- The lowest visible piece of a robot's turning wrist. It clamps the wrist's upper bearing and carries the tool disc.
- Datum: the bearing's top face, z = 0.
- Bearing: 24 mm outside. It stands 2.6 mm proud of a 40 mm pulley barrel with four M3 threads on a 32 mm circle. The clamping force must reach the outer ring.
- A fixed locknut, 17.8 mm across, occupies z = 0 to 4, and a fixed 6 mm post tip rises from it to z = 11. Neither may touch.
- The arm's lid has its top at z = 1, with a 41 mm hole.
- The tool disc's stack, 52 mm across, sits at z = 7.5. Its 15.96 mm spigot reaches 1 mm lower. An O-ring in the spigot's open end, 8.5 mm across, seals on the post tip and must be held in from below. Four long screws come through it into the pulley.
- Load: 2 N m of tilt from blade and wafer. Cleanroom; 200 a year.

Everything here shares one axis, so it is a turned part in 6061, drilled on the mill and polished because it shows.

From below, a 24 mm recess, 2 mm deep, fits over the bearing and presses on its outer ring. The barrel is 2.6 mm down, so a 0.6 mm gap stays open and the screws really clamp the ring. Above that, a 21 mm bore goes up to z = 5 and clears the fixed nut by 1 mm. A 6.5 mm hole lets the post tip through.

On top, a 16 mm recess, 1.2 mm deep, centres the tool disc. A 1.3 mm web remains below it and holds the O-ring in. The recess is 0.2 mm deeper than the spigot is long: at equal depth, a spigot slightly over length would keep the stack off its 52 mm seat.

Outside, a 40 mm neck passes the lid's hole. It widens to 52 mm at z = 2, 1 mm above the lid, and hides the gap. Four 3.4 mm holes pass the long screws. The tilt adds only about 2 / (4 x 0.0113) = 44 N to each.

The part in build123d (millimetres):

```python
"""Wrist flange. Here z = 0 is its underside, 2 mm below the bearing's top face."""

import math
from collections import namedtuple
from build123d import *

Turned = namedtuple("Turned", "start outside inside")  # steps (diameter, up to z) from z = start


def polar(radius, angle, centre=(0, 0)):
    return (centre[0] + radius * math.cos(math.radians(angle)), centre[1] + radius * math.sin(math.radians(angle)))


def ring(diameter, count, start=0, centre=(0, 0)):
    return [polar(diameter / 2, start + 360 * k / count, centre) for k in range(count)]


CLEARANCE = {2: 2.4, 2.5: 2.9, 3: 3.4, 4: 4.5, 5: 5.5, 6: 6.6}
LEAD_IN = 0.3
B71802 = (15, 24, 5)
LINK2_T = 34
LINK2_Z = 412
WRIST_D = 52
WRIST_FLANGE_TOP = 452.5
BELT_UP = 13
O_RING = (6, 1.5)
RACE_OUT = 21
BARREL_D = 40
BARREL_BOLTS = ring(32, 4, 45)
RACE_PILOT = 2
BARREL2_H = 18
WRIST_NUT_T = 4
WRIST_Z = LINK2_Z + BELT_UP + BARREL2_H
DISC_BOSS = 16
DISC_PILOT = 1
DISC_ROOM = 0.2  # stays open under the disc's spigot, so that the stack sits on its 52 mm seat
WRIST_H, WRIST_NECK = WRIST_FLANGE_TOP - WRIST_Z, LINK2_Z + LINK2_T + 1 - WRIST_Z
WRIST_FLANGE = Turned(0, [(BARREL_D, WRIST_NECK), (WRIST_D, WRIST_H)],
                      [(B71802[1], RACE_PILOT), (RACE_OUT, RACE_PILOT + WRIST_NUT_T + 1), (O_RING[0] + 0.5, WRIST_H - DISC_PILOT - DISC_ROOM), (DISC_BOSS, WRIST_H)])
DOWN = (Align.CENTER, Align.CENTER, Align.MAX)


def level(points, z):
    return [Pos(x, y, z) for x, y in points]


def bore(places, diameter, depth):
    with Locations(*places):
        Cylinder(diameter / 2, depth, align=DOWN, mode=Mode.SUBTRACT)


def flank(start, steps, way):
    """(radius, z) along the outside (way 1) or the bore (-1), with a lead-in on each corner that stands out, except in bores up to 9 mm."""
    points, low = [], start
    for k, (diameter, high) in enumerate(steps):
        r = diameter / 2
        drop = [way * (diameter - steps[j][0]) / 2 if 0 <= j < len(steps) else 1 for j in (k - 1, k + 1)]
        first, last = [LEAD_IN if d > 2 * LEAD_IN and diameter > 9 * (way < 0) else 0 for d in drop]
        points += [(r - way * first, low), (r, low + first)] if first else [(r, low)]
        points += [(r, high - last), (r - way * last, high)] if last else [(r, high)]
        low = high
    return points


def half_section(shape):
    with BuildSketch(Plane.XZ) as sketch:
        Polygon(*flank(shape.start, shape.outside, 1), *flank(shape.start, shape.inside, -1)[::-1], align=None)
    return sketch.sketch


with BuildPart() as flange:
    revolve(half_section(WRIST_FLANGE), Axis.Z)
    bore(level(BARREL_BOLTS, WRIST_H), CLEARANCE[3], WRIST_H)

result = flange.part
```
